This piece locks the length of a telescopic ladder. It stands through the outer rail into a hollow rung of the inner section, and the climber's weight passes over it. Distances are inward from the outer rail's outside.

- Outer rail: aluminium, 2.2 mm thick, with a hole cut to suit.
- Rung: its mouth starts at 4.9 mm, and its bore is 24 mm high and 25.4 wide. Round the mouth is a rim with a 22 degree slope.
- The plug sits on the end of a 10 mm steel rod that reaches 14 mm in. A handle on the same rod ends 0.5 mm outside the rail.
- Pulled back 26 mm, the plug must be out of the hole.
- Let go between two rungs, it slides along the inner rail under a spring of 19 to 36 N, and must climb the next rim and drop in by itself.
- Load: 735 N as a rule, 1,470 N with the climber beside one rail.
- Wet and gritty use; 80,000 a year.

The rail is the soft partner, so the plug should be wide. At 22 mm it bears on the 2.2 mm wall with 1,470/(22 x 2.2) = 30 MPa, and still has 2 mm of room in the rung's bore.

It reaches 24 mm in. That puts 19 mm inside the rung, and a 26 mm pull takes the tip 2 mm clear of the rail.

The end is domed over its last 4 mm, with a 2 mm radius where the dome meets the side. No sharp edge scrapes the inner rail, and the plug rides up the rim and finds the bore without help.

I choose C10C steel: it heads cold into a domed cup, and zinc plating protects it. The bore is reamed to 9.93 mm, so the plug is pressed on the 10 mm rod with 0.07 mm of interference and needs no other fixing. At 17 mm it is 3 mm deeper than the rod's end, so the rod never bottoms.

The part in FreeCAD (millimetres):

```python
"""Plug. Carries the inner rung on the outer rail, metal on metal."""

import math

import FreeCAD as App
import Part
from FreeCAD import Vector

GRIP_GAP = 0.5
PLUG_D, PLUG_L, PLUG_DOME, PLUG_BORE, PLUG_DEEP = 22, 24, 4, 9.93, 17  # steel, pressed on the rod's end


def turned(*points):
    """A round piece from its half section, (radius, z)."""
    corners = [Vector(x, 0, z) for x, z in points]
    section = Part.Face(Part.makePolygon(corners + corners[:1]))
    return section.revolve(Vector(0, 0, 0), Vector(0, 0, 1), 360)


def plug_body():
    """Its dome rides over the rims round the rungs' mouths and finds the holes. z points inward."""
    r = PLUG_D / 2
    dome_r = (r**2 + PLUG_DOME**2) / (2 * PLUG_DOME)
    half = math.asin(r / dome_r) / 2
    foot = Vector(0, 0, -GRIP_GAP)
    corner = Vector(r, 0, -GRIP_GAP)
    shoulder = Vector(r, 0, PLUG_L - PLUG_DOME)
    middle = Vector(dome_r * math.sin(half), 0, PLUG_L - dome_r * (1 - math.cos(half)))
    top = Vector(0, 0, PLUG_L)
    section = Part.Wire(
        [
            Part.LineSegment(foot, corner).toShape(),
            Part.LineSegment(corner, shoulder).toShape(),
            Part.Arc(shoulder, middle, top).toShape(),
            Part.LineSegment(top, foot).toShape(),
        ]
    )
    body = Part.Face(section).revolve(Vector(0, 0, 0), Vector(0, 0, 1), 360)
    rim_centre = Vector(0, 0, PLUG_L - PLUG_DOME)
    rim = min(body.Edges, key=lambda e: e.CenterOfMass.distanceToPoint(rim_centre))
    return body.makeFillet(2, [rim])


plug = plug_body().cut(
    turned((0, -GRIP_GAP), (PLUG_BORE / 2, -GRIP_GAP), (PLUG_BORE / 2, PLUG_DEEP), (0, PLUG_DEEP + 0.3 * PLUG_BORE))
)

result = plug
Part.show(result)
```
